- Closes the underside of a spraying drone's body against spray (IP64), sun and farm chemicals; carries only cables and a 35 g camera.
- Datum: body centre, z = 0 at the seam, nose +y, sizes in mm. Mirrored left to right unless noted.
- Cover above: outline (0,177), (45,164), (111,126), (133,63), (165,33), (165,-33), (133,-63), (111,-126), (45,-164). Its rim is 1.1 thick and 4 high inside. Its 2.2 tapping screws enter at z 6, at (122,±95), (32,168), (0,-164).
- Frame plate: 3 thick, underside at z -26, corners at (155,±33), (122,±58), (106,±118), (47,±152), (20,±146); 2.9 tapping screws come down through it at (28,±122).
- Six rubber rings, 50 diameter, 165 out, every 60° from +x.
- Leg flanges under the plate: x 82 to 129, |y| 43 to 87; legs lean 19° outward.
- Cable entries: 22 x 32 at (126,0), 34 x 10 at (0,115), round 10 at (155.5,41.5,-8).
- Vent disc, 20, at (0,-115). Camera screws, M3, right side only: (48,118), (64,118).
- Battery strap below: z -49.5.
- 3,000 a year.

The shell has to seal round many things and carry almost nothing, so it is a 2.4 mm skin. ASA stands sun. It is injection moulded, because a thermoformed tray couldn't have the bosses, lugs and wells inside.

The floor lies at z -43, 6.5 mm above the battery strap. The legs need four large openings, 47 mm wide, which run out through the sides. Round each, a 2 mm wall rises to 0.2 mm below the frame plate, where silicone closes the gap; without these wells, spray would enter beside every leg. The plate ends inside the openings, so a 2 mm roof, level with the plate's edge, covers the rest of each well. Silicone must also close the gap of about 0.5 mm between that roof and the edge.

At the seam, a lip 1.1 mm thick and 3 mm high stands inside the cover's rim with 0.2 mm of play. That leaves 1 mm above it for a sponge cord. Seven lugs reach up past the seam to z 9 and take the cover's screws in 1.7 mm pilots. Four bosses meet the plate and take its screws.

The sides have 2° of draft. Holes that face sideways are drilled after moulding, which saves slides in the tool.

CAD program (FreeCAD, mm):

```python
"""Lower shell."""

import math
import FreeCAD as App
import Part
from FreeCAD import Vector

ARMS = 6
ARM_STEP = 360 / ARMS
DRAFT = 1
CLEAR = {3: 3.4, 4: 4.5, 5: 5.5}


def turned(x, y, angle):
    a = math.radians(angle)
    return x * math.cos(a) - y * math.sin(a), x * math.sin(a) + y * math.cos(a)


def corners(x, y):
    return [(x, y), (-x, y), (-x, -y), (x, -y)]


def both_sides(half):
    return [*half, *[(-x, y) for x, y in reversed(half) if x]]


SHELL_R = 165
SHELL_PLAN = both_sides([turned(SHELL_R, -43, -ARM_STEP), turned(SHELL_R, 33, -ARM_STEP), (133, -63), (SHELL_R, -33), (SHELL_R, 33),
                         (133, 63), turned(SHELL_R, -33, ARM_STEP), turned(SHELL_R, 43, ARM_STEP), (0, 177)])
SHELL_WALL, SHELL_DRAFT, SHELL_CORNER = 2.4, 2, 8
LIP_H, LIP_PLAY = 3, 0.2
BELLY_Z, CHINE_Z, CHINE_IN = -43, -32, 15
ARM_HOLE_D = 50
CANOPY_SCREW_Z = 6
CANOPY_SCREW_PILOT = 1.7
CANOPY_SCREWS = [(1, 0.5), (5, 0.5), (7, 0.3), (8, 0.7), (10, 0.5), (14, 0.5), (16, 0.5)]  # side of the plan, share of its length
SHELL_BOSSES = corners(28, 122)
LEAD_X = 126
LEAD_WAY = (22, 32, 5)
HARNESS_XY, HARNESS_WAY = (0, 115), (34, 10, 4)
BREATHER_XY = (0, -115)
BREATHER_HOLE = 12
CAMERA_XY = (56, 118)
ANTENNA_LEAD = (155.5, 41.5, -8)
ANTENNA_HOLE = 10
PLATE_T = 3
PLATE_IN = 10
BOTTOM_NOSE = (20, 146)
SEAT_H = 46
PLATE_Z = SEAT_H / 2 + PLATE_T
LEG_X = 114
LEG_Y = 65


def rounded(points, radius, z=0.0, inset=0.0, grow=0.0):
    """Wire through counterclockwise points: inset, then rounded, then grown with its arcs kept concentric."""
    points = [Vector(x, y, z) for x, y in points]
    up = Vector(0, 0, 1)
    arcs = []
    for i, point in enumerate(points):
        n1 = up.cross(point - points[i - 1]).normalize()
        n2 = up.cross(points[(i + 1) % len(points)] - point).normalize()
        r = radius if n1.cross(n2).z > 0 else -radius  # negative in a hollow corner
        centre = point + (n1 + n2) * ((inset + r) / (1 + n1.dot(n2)))
        middle = (n1 + n2).normalize()
        arcs.append([centre - n * (r + grow) for n in (n1, middle, n2)])
    edges = []
    for i, arc in enumerate(arcs):
        edges.append(Part.Arc(*arc).toShape())
        edges.append(Part.makeLine(arc[2], arcs[(i + 1) % len(arcs)][0]))
    return Part.Wire(edges)


def tapered(points, radius, z, height, taper, inset=0.0, grow=0.0):
    top_grow = grow - height * math.tan(math.radians(taper))
    return Part.makeLoft([rounded(points, radius, z, inset, grow), rounded(points, radius, z + height, inset, top_grow)], True, True)


def shell_plan(inset=0.0, z=0.0):
    return rounded(SHELL_PLAN, SHELL_CORNER, z, inset)


def canopy_screw_planes():
    """On the shells' outside at the seam, facing out."""
    planes = []
    up = Vector(0, 0, 1)
    for side, share in CANOPY_SCREWS:
        a, b = Vector(*SHELL_PLAN[side], 0), Vector(*SHELL_PLAN[(side + 1) % len(SHELL_PLAN)], 0)
        along = (b - a).normalize()
        planes.append(App.Placement(a + (b - a) * share, App.Rotation(along, up, along.cross(up), "XYZ")))
    return planes


def canopy_screw_places():
    lean = App.Placement(Vector(0, 0, 0), App.Rotation(Vector(1, 0, 0), -SHELL_DRAFT))
    rise = App.Placement(Vector(0, CANOPY_SCREW_Z, 0), App.Rotation())
    return [plane * lean * rise for plane in canopy_screw_planes()]


def arm_openings():
    opening = Part.makeCylinder(ARM_HOLE_D / 2, 12, Vector(SHELL_R - 3 - 6, 0, 0), Vector(1, 0, 0))
    return [opening.rotated(Vector(0, 0, 0), Vector(0, 0, 1), i * ARM_STEP) for i in range(ARMS)]


def belly_body(wall=0.0):
    lean = -CHINE_Z * math.tan(math.radians(SHELL_DRAFT))
    return Part.makeLoft([shell_plan(wall), shell_plan(wall + lean, CHINE_Z + wall / 2), shell_plan(CHINE_IN + wall / 3, BELLY_Z + wall)], True, True)


def leg_windows(wall=0.0):
    window = tapered(corners(36 + wall, 23.5 + wall), 6 + wall, BELLY_Z - 1, -PLATE_Z - BELLY_Z + 2 + wall, 3)
    return [window.translated(Vector(x, y, 0)) for x, y in corners(LEG_X + 3, LEG_Y)]


def plate_outline(nose):
    r = SHELL_R - PLATE_IN
    quarter = [(r, 33), (122, 58), turned(r, -33, ARM_STEP), turned(r, 35, ARM_STEP), nose]
    return both_sides([*[(x, -y) for x, y in reversed(quarter)], *quarter])


def way(x, y, width, length, radius):
    outline = rounded(corners(width / 2, length / 2), radius, BELLY_Z)
    return Part.Face(outline).extrude(Vector(0, 0, SHELL_WALL)).translated(Vector(x, y, 0))


raw = False

shell = belly_body().cut(belly_body(SHELL_WALL))

# wells round the legs, sealed to the frame plate by silicone: 0.2 under it, about 0.5 at its edge
well_body = belly_body(SHELL_WALL / 2)
plate_room = tapered(plate_outline(BOTTOM_NOSE), 6, -PLATE_Z - LIP_PLAY, 2 * PLATE_T, -3, grow=2 * LIP_PLAY)
for window in leg_windows(2):
    shell = shell.fuse(window.common(well_body).cut(plate_room))

# lip inside the canopy's rim
lip = tapered(SHELL_PLAN, SHELL_CORNER, 0, LIP_H, SHELL_DRAFT, inset=(SHELL_WALL + LIP_PLAY) / 2)
lip = lip.cut(Part.Face(shell_plan(SHELL_WALL)).extrude(Vector(0, 0, LIP_H)))
shell = shell.fuse(lip).removeSplitter()

for plane in canopy_screw_planes():  # lugs for the canopy's screws
    sections = []
    for z, outer, inner, width in ((CHINE_Z - 2.5, 6, 8.6, 5.1), (CHINE_Z + 2, 2, 8.5, 5.1), (LIP_H - 0.5, 2, 8.1, 4.5), (LIP_H, 2.6, 8.1, 4.5), (CANOPY_SCREW_Z + 3, 2.8, 8, 4.4)):
        w = width / 2
        sections.append(Part.makePolygon([Vector(-w, z, -outer), Vector(w, z, -outer), Vector(w, z, -inner), Vector(-w, z, -inner), Vector(-w, z, -outer)]))
    shell = shell.fuse(Part.makeLoft(sections, True, True).transformed(plane.toMatrix()))

boss_h = -PLATE_Z - BELLY_Z - 1
for x, y in SHELL_BOSSES:
    shell = shell.fuse(Part.makeCone(3.4, 3.4 - boss_h * math.tan(math.radians(DRAFT)), boss_h, Vector(x, y, BELLY_Z + 1)))
shell = shell.removeSplitter()
shell = shell.cut([Part.makeCylinder(1.15, 12, Vector(x, y, -PLATE_Z - 12)) for x, y in SHELL_BOSSES])
shell = shell.cut(arm_openings())
shell = shell.cut(leg_windows())

# ways for the battery leads and the harness, holes for the breather and the camera
ways = [way(LEAD_X, 0, *LEAD_WAY), way(-LEAD_X, 0, *LEAD_WAY), way(*HARNESS_XY, *HARNESS_WAY)]
ways.append(Part.makeCylinder(BREATHER_HOLE / 2, SHELL_WALL, Vector(*BREATHER_XY, BELLY_Z)))
for dx in (-8, 8):
    ways.append(Part.makeCylinder(CLEAR[3] / 2, SHELL_WALL, Vector(CAMERA_XY[0] + dx, CAMERA_XY[1], BELLY_Z)))
shell = shell.cut(ways)

if not raw:
    x, y, z = ANTENNA_LEAD
    for side in (1, -1):
        out = Vector(side, 1, 0).normalize()
        shell = shell.cut(Part.makeCylinder(ANTENNA_HOLE / 2, 6, Vector(side * x, y, z) + out, out * -1))
    pilot = Part.makeCylinder(CANOPY_SCREW_PILOT / 2, 10, Vector(0, 0, -10))
    shell = shell.cut([pilot.transformed(place.toMatrix()) for place in canopy_screw_places()])

result = shell.removeSplitter()
Part.show(result)
```
